The floor of a refrigerated air dryer's housing rests on two end legs. Datum: centre of its top face, x across, y front to back, mm. The legs are 325 wide with outer faces at y ±230; each has a 33 wide top flange directly under the floor, with 11 mm holes at x ±120, y ±214 that clear the nuts of the wall screws.

Standing on it:
- refrigerant compressor, 9.5 kg: four M5 at x −140 and −4, y −168 and −32
- condenser with fan, 5 kg: two M5 at x 61, y ±145
- front and rear walls: M5 at x ±120, y ±214

A cable enters from below through an M16 gland at x 30.5, y −160. Earth wires and cable ties need holes too. Side covers close the flanks, so nothing may stand out beyond x ±162.5. Screws are driven from above only. Condensation may drip. 600 needed each year.

The floor spans 394 mm between the legs' flanges with about 15 kg on it. A flat 2 mm sheet would sag about 4 mm with that load in the middle. I therefore fold both long sides down by 35 mm; the sag then becomes negligible.

The side flanges stop at y ±196.5, half a millimetre short of the legs' flanges. The top sheet runs on to y ±230 and lies on the legs, where it is welded. Outside width is 325 mm, flush with the legs, so the side covers fit.

Ten 6.4 mm holes take self-clinching M5 nuts, because screws come only from above. A 16.5 mm hole takes the cable gland, and smaller ones take earth studs and tie mounts.

The material is DC01, laser cut, folded and powder coated against drips.

CAD program (CadQuery, mm):

```python
"""Dryer floor. z counts from the underside of the legs, so the top face, the brief's datum, lies at z = 120."""

import cadquery as cq

CLINCH = {4: (5.4, 7.9, 2), 5: (6.4, 8.7, 2), 6: (8.7, 11, 4), 8: (10.5, 12.7, 5.5)}  # self-clinching nuts: shank, body, height
PANEL_STUD = 5
DRYER_CABLE = 8
SMALL_GLAND = (16, 8, 25, 19, DRYER_CABLE)
DRYER_LEAD_XS, DRYER_LEAD_Y = (115, -625), -275
TIE_HOLE = 6.4
DRYER_X, DRYER_Y, DRYER_W, DRYER_L = -655.5, -115, 325, 460
PLINTH_H = 120
PLINTH_T = 2
PLINTH_RIM = 33
CONDENSER_X = 75
POT_X, POT_Y = -72, -100  # refrigerant compressor


def corners(w, h):
    return [(sx * w / 2, sy * h / 2) for sx in (-1, 1) for sy in (-1, 1)]


LEAD_GLAND = (DRYER_LEAD_XS[1] - DRYER_X, DRYER_LEAD_Y - DRYER_Y)
PANEL_EARTHS = [(110, -182), (-130, 120)]
PLATE_MOUNTS = [(24, -100), (10, 30), (-70, 150)]  # pushed into 2 sheet
END_SCREWS = corners(240, DRYER_L - 32)
POT_BOLTS = [(POT_X + x, POT_Y + y) for x, y in corners(136, 136)]
CONDENSER_SCREWS = [(CONDENSER_X - 14, y) for y in (-145, 145)]
FLOOR_NUTS = END_SCREWS + POT_BOLTS + CONDENSER_SCREWS

y, low = DRYER_L / 2 - PLINTH_RIM - 0.5, PLINTH_H - PLINTH_RIM - PLINTH_T

inside = (
    cq.Workplane("XY", origin=(0, 0, low))
    .box(DRYER_W - 2 * PLINTH_T, 2 * y, PLINTH_RIM, centered=(True, True, False))
    .edges("|Y and >Z")
    .fillet(PLINTH_T)
)
floor = (
    cq.Workplane("XY", origin=(0, 0, low))
    .box(DRYER_W, 2 * y, PLINTH_H - low, centered=(True, True, False))
    .edges("|Y and >Z")
    .fillet(2 * PLINTH_T)
    .cut(inside)
)
deck = cq.Workplane("XY", origin=(0, 0, PLINTH_H - PLINTH_T)).box(
    DRYER_W - 4 * PLINTH_T, DRYER_L, PLINTH_T, centered=(True, True, False)
)
floor = floor.union(deck)

for points, d in (
    (FLOOR_NUTS, CLINCH[5][0]),
    ([LEAD_GLAND], SMALL_GLAND[0] + 0.5),
    (PANEL_EARTHS, PANEL_STUD),
    (PLATE_MOUNTS, TIE_HOLE),
):
    floor = floor.faces(">Z").workplane(origin=(0, 0, PLINTH_H)).pushPoints(points).hole(d)

result = floor
```
